- Clamps a small belt pulley on a hollow post in a robot's elbow. The pulley sets the heading of the wafer hands and must not lift or tilt.
- Datum: the pulley's upper end, heights upward.
- Post: thread M22 x 1, starting at -0.5 mm. It will be cut level with the nut's top. A plastic liner in its mouth has a rim 21 mm across, which stands 0.8 mm higher. Thread locker keeps the nut from working loose.
- Pulley: bore 23 mm, with a keyway that reaches 12.5 mm from the axis. The tooth grooves are 29.2 mm across their bottoms, and the tips measure 31.7 mm.
- The belt is slipped on from above with the nut in place, before its idler is set. Until then it has 1.8 mm of length to spare round its two pulleys.
- Lines in a 6 mm bundle come out of the post and turn sideways under a lid at 13.5 mm.
- Load: a crash puts 830 N x 0.0162 m = 13.4 N m on the pulley. A key takes it; the nut only clamps.
- Enclosed, ISO class 3 air.
- One per robot, 150 a year.

Height matters most here, because the lines have to bend away between post and lid. A nut 3 mm high, with the liner's rim 0.8 mm above it, leaves 9.7 mm for a 6 mm bundle. It has only three turns of thread, which I accept because the key takes the belt's torque. The thread is 20.9 mm inside and doesn't pass the liner's 21 mm rim, so I have the liner pressed in last, from above, once the nut is tight. Whoever takes the nut off pulls the liner out first.

The nut bears on a nose 27 mm across and 0.8 mm high. That reaches past the keyway, 25 mm across, and stays inside the groove bottoms at 29.2 mm, so it presses on solid metal. The body is 30 mm across. The belt's teeth reach in to 29.2 mm, so they pass it only while the belt is slack: riding over the nut takes 1.1 mm of its length, and it has 1.8 mm to spare.

Four slots, 4 mm wide and 2 mm deep, take a spanner from above. Under each slot 2 mm of wall remains over the thread.

I turn it from 303 stainless tube, with thread and nose in one chucking so that the nose runs square and does not tilt the pulley. The slots are milled afterwards. Passivated, it has no coating to shed.

The model, in build123d:

```python
"""Pulley nut."""

from typing import NamedTuple
from build123d import *

CUT = Mode.SUBTRACT


class SlottedNut(NamedTuple):
    """A round nut whose nose bears on the work."""
    d: float
    pitch: float
    outside: float
    high: float
    nose: float


PULLEY_NUT = SlottedNut(22, 1, 30, 3, 27)  # goes on before the post's liner, whose rim doesn't pass its thread


def turned(start, *steps, mode=Mode.ADD):
    """Revolves a stepped round about z: from start, each step is (diameter, the height at which it ends)."""
    points, z = [(0, start)], start
    for d, end in steps:
        points += [(d / 2, z), (d / 2, end)]
        z = end
    revolve(Plane.XZ.location * outline(points + [(0, z)]), Axis.Z, mode=mode)


def outline(points, radius=0):
    with BuildSketch() as sketch:
        with BuildLine():
            Polyline(*points, close=True)
        make_face()
        if radius:
            fillet(sketch.vertices(), radius)
    return sketch.sketch


def slotted_nut(d, _, outside, high, nose):
    with BuildPart() as part:
        turned(0, (nose, 0.8), (outside, high))
        Hole(d / 2)
        with BuildSketch(), PolarLocations(outside / 2, 4, 45):
            RectangleRounded(4, 4, 1.2)
        extrude(amount=high, mode=CUT)
    return part.part


result = slotted_nut(*PULLEY_NUT)
```
